Design the eye from which a small pendant hangs.

- It stands on a bronze crest and is hard-soldered there. The crest's top is a ridge 5.6 mm long and at least 2 mm thick, and a groove up to 0.55 mm deep can be milled in it to suit the eye. Take the ridge's top centre as datum.
- An oval ring of 1.4 mm wire, 3.4 mm wide inside, links through the eye and must swing freely without jamming against the crest.
- The pull is 25 N, straight up.
- The eye must not be able to open.
- It is gold in colour, and free of lead and nickel.
- Quantity: 20,000 a year.

A round ring would touch the crest along a short arc, and its seam would be a weak place. I bend brass wire, gold-plated later, into a ring with a flat foot, 1 mm long between corners of 2 mm centre-line radius, and put the seam in the middle of that foot. The solder that holds the eye also closes it.

The foot lies 0.5 mm deep in its groove, which wets about 6 mm² of wire, so 25 N loads the joint at some 4 MPa. The top of the eye stands 5.3 mm above the ridge.

The wire is 1.3 mm, which passes easily through the ring's 3.4 mm. As a closed ring of 2.5 mm radius, its greatest moment is about 0.318 x 25 x 2.5 = 20 N·mm, or 92 MPa. Hard-soldering softens the brass, which then yields near 100 MPa, so a proof pull on samples must confirm it. The opening is 3.7 mm wide and 3.2 mm high, so the 1.4 mm ring has 1.8 mm to spare in height.

The model, in FreeCAD:

```python
"""Eye. The origin is the centre of its round top, 2.15 mm above the ridge's top centre; +Y is up."""

import math

import FreeCAD as App
import Part
from FreeCAD import Vector

SEAM = 0.1  # between the ends of a ring
EYE_WIRE, EYE_R, EYE_CORNER = 1.3, 2.5, 2.0


def eye_path():
    """Round, with a flat foot that holds the seam, which is soldered shut in the saddle."""
    flat = EYE_R - EYE_CORNER
    d = EYE_CORNER * math.sqrt(0.5)
    start = Vector(SEAM / 2, -EYE_CORNER, 0)
    foot_right = Vector(flat, -EYE_CORNER, 0)
    right = Vector(EYE_R, 0, 0)
    left = Vector(-EYE_R, 0, 0)
    foot_left = Vector(-flat, -EYE_CORNER, 0)
    end = Vector(-SEAM / 2, -EYE_CORNER, 0)
    curves = [
        Part.LineSegment(start, foot_right),
        Part.Arc(foot_right, Vector(flat + d, -d, 0), right),
        Part.Arc(right, Vector(0, EYE_R, 0), left),
        Part.Arc(left, Vector(-flat - d, -d, 0), foot_left),
        Part.LineSegment(foot_left, end),
    ]
    return Part.Wire([c.toShape() for c in curves])


path = eye_path()
diameter = EYE_WIRE

profile = Part.Wire(
    Part.makeCircle(diameter / 2, Vector(SEAM / 2, -EYE_CORNER, 0), Vector(1, 0, 0))
)
result = path.makePipeShell([profile], True, False)
Part.show(result)
```
